- Common base for a saw's oil pump unit (15 kg) and valve block (19 kg), on the lid of the oil tank. A rigid steel pipe joins the two.
- Datum: the middle of the motor's foot pattern; x to the right, y to the front.
- Motor: IEC 80 feet, 125 (x) by 100 (y), 8 mm thick, for M8 x 16 bolts.
- Valve block: middle at x 200, y 205; foot 70 x 240, long side along y. Its two M8 screws, 220 apart, reach 8 below it.
- The lid is 6 mm steel with oil under it. Blind threads can be welded beneath it where needed; nothing else may pierce it.
- Keep free: the hand hole's cover, x 130 to 310, y -200 to 50; fittings left of x -110; filters from y 386; the rear wall at y -209.
- It goes in by hand through a window 430 x 186. Limit: 25 kg.
- 300 saws a year, one each.

Motor and valve block need six threads between them. Tapped into the lid, each would be a possible leak, so the threads are in a separate plate, which is held by five M8 bolts in the lid's blind threads. On one plate, pump and block also keep their places for the rigid pipe.

The plate is S235, laser-cut and then drilled and tapped through a jig. It is 10 mm thick. The screws of motor and block reach 8 mm into it, so they have a full grip and stop short of the lid.

The outline is an L, 400 x 510 overall. A corner of 195 x 230 is left out, which keeps 20 mm free beside the hand hole's cover on both sides. With a width of 400 the plate slides flat through the 430 window. It weighs 12.5 kg (1592 cm² x 1 cm x 7.85 g/cm³), half of what one person may lift in.

CAD program (FreeCAD, mm):

```python
"""Pump plate, in the saw's own axes: the middle of the motor's foot pattern is at x 0, y -175, and the lid's top at z 222."""

import FreeCAD as App
import Part
from FreeCAD import Vector

Z = Vector(0, 0, 1)


def about(size, middle=0):
    """The two ends of a size that is centred on middle."""
    return middle - size / 2, middle + size / 2


def grid(xs, ys, zs):
    """Every point that the given values of x, y and z make."""
    xs, ys, zs = (v if isinstance(v, (list, tuple, range)) else [v] for v in (xs, ys, zs))
    return [Vector(x, y, z) for x in xs for y in ys for z in zs]


def moved(points, shift):
    return [p + shift for p in points]


CLEAR = {4: 4.5, 5: 5.5, 6: 6.6, 8: 9, 10: 11, 12: 13.5, 16: 17.5, 20: 21}
TANK_LID = 222
UNIT_X, UNIT_Y, UNIT_TOP = (-95, 305), (-335, 175), TANK_LID + 10
UNIT_NOTCH = (110, -105)  # leaves the clean-out free
UNIT_HOLES = grid(-80, (-322, 160), UNIT_TOP) + grid(95, -322, UNIT_TOP) + grid(290, (-90, 160), UNIT_TOP)
OIL_MOTOR = Vector(0, -75, UNIT_TOP + 80)  # middle of its flange, IEC 80 B34
OIL_MOTOR_FEET = grid(about(125), (-50, -150), -72)
MANIFOLD = Vector(200, 30, UNIT_TOP)
MANIFOLD_H = 70
MANIFOLD_HOLES = grid(0, about(220), MANIFOLD_H)


def holes(d, starts, way, depth):
    return [Part.makeCylinder(d / 2, depth, p, way) for p in starts]


(left, right), (rear, front), (x, y) = UNIT_X, UNIT_Y, UNIT_NOTCH
corners = [(left, rear), (x, rear), (x, y), (right, y), (right, front), (left, front)]
outline = Part.makePolygon([Vector(u, v, TANK_LID) for u, v in corners + corners[:1]])
plate = Part.Face(outline).extrude(Z * (UNIT_TOP - TANK_LID))
upright = [e for e in plate.Edges if e.BoundBox.ZLength > 1]
plate = plate.makeFillet(8, upright)

drills = holes(CLEAR[8], UNIT_HOLES, -Z, UNIT_TOP - TANK_LID)
drills += holes(8, moved(OIL_MOTOR_FEET, OIL_MOTOR) + moved(MANIFOLD_HOLES, MANIFOLD), -Z, 80)

result = plate.cut(drills)
Part.show(result)
```
